This strip is the measuring standard of an optical encoder with 300 mm of travel: a reflecting or forked head reads 20 µm lines through a 20 x 4 mm window centred 21.75 mm from the stage's side face, and a 149-cell home code (20 µm cells) at mid-travel through a 1.5 mm wide window centred 18.5 mm from that face. On the side away from the lines it is glued to five 30 x 10 mm rubber pads, centred 6.5 mm from the face and at 0, ±65 and ±135 mm from home; it must clear the face itself and a fork bridge 30 mm from it, and fit 365 mm of length. We need 200 a year at low cost, at most 90 g each, readable by eye within 2 mm, and able to take a 10 N isopropanol wipe in clean air; the controller corrects for thermal growth.

A forked head needs light through the strip, so it is glass with chromium lines. Growth is corrected for and cost matters, so soda-lime mask blank will do.

The strip is 329 x 25 x 2.75 mm. With its back edge 1 mm off the stage, its free edge lies at 26 mm, 4 mm short of the bridge. Wiping at the track's end, 27.5 mm past the last pad's centre, gives 10 x 27.5 / 31.5 = 8.7 MPa, of 20 allowed. At 5 mm thick it would weigh 103 g.

It is scored from the blank, seamed 0.4 mm on every edge against chipping, then contact-printed and etched. The track is 325 x 4.5 mm, 5 mm longer than travel plus window. The home field, 3 x 2 mm, holds the 2.98 mm code. A rule ticked each millimetre, counted from home, serves the eye. The film is drawn 0.04 mm thick, as plain fields; the mask artwork holds the lines.

CAD program (build123d, mm):

```python
"""Glass scale.

x = 0 at home; y = 0 at the free edge, with the stage's side face at y = 26;
z = 0 at the face with the lines, with the pads on the opposite face, at z = 2.75.
"""

from build123d import *

GLASS_L, GLASS_W, GLASS_T = 329, 25, 2.75
SEAM = 0.4  # ground on every edge
FILM_DRAWN = 0.04  # the film is drawn thick enough to be seen, track and mark without their fine lines
TRACK_L, TRACK_W, TRACK_MARGIN = 325, 4.5, 2  # the travel and the length of the read head
REF_L, REF_W = 3, 2
TRACK_Y = TRACK_MARGIN + TRACK_W / 2
REF_Y = TRACK_MARGIN + TRACK_W + REF_W / 2
RULE_Y, LINE_W = 13.5, 0.1
RULE_L = 324  # as long as the track, in whole ticks
TICK_LENGTHS = {1: 1, 5: 3, 10: 5}  # at every so many millimetres, a tick so long
TICKS = [(x, max(length for step, length in TICK_LENGTHS.items() if x % step == 0))
         for x in range(-RULE_L // 2, RULE_L // 2 + 1)]

with BuildPart() as glass:
    Box(GLASS_L, GLASS_W, GLASS_T, align=(Align.CENTER, Align.MIN, Align.MIN))
    chamfer(glass.edges(), SEAM)
    with BuildSketch():
        # Grating track and reference mark
        with Locations((0, TRACK_Y)):
            Rectangle(TRACK_L, TRACK_W)
        with Locations((0, REF_Y)):
            Rectangle(REF_L, REF_W)
        # Rule: a base line, crossed by the ticks
        with Locations((0, RULE_Y)):
            Rectangle(RULE_L, LINE_W)
        for length in TICK_LENGTHS.values():
            with Locations([(x, RULE_Y) for x, tick in TICKS if tick == length]):
                Rectangle(LINE_W, length)
    extrude(amount=-FILM_DRAWN)

result = glass.part
```
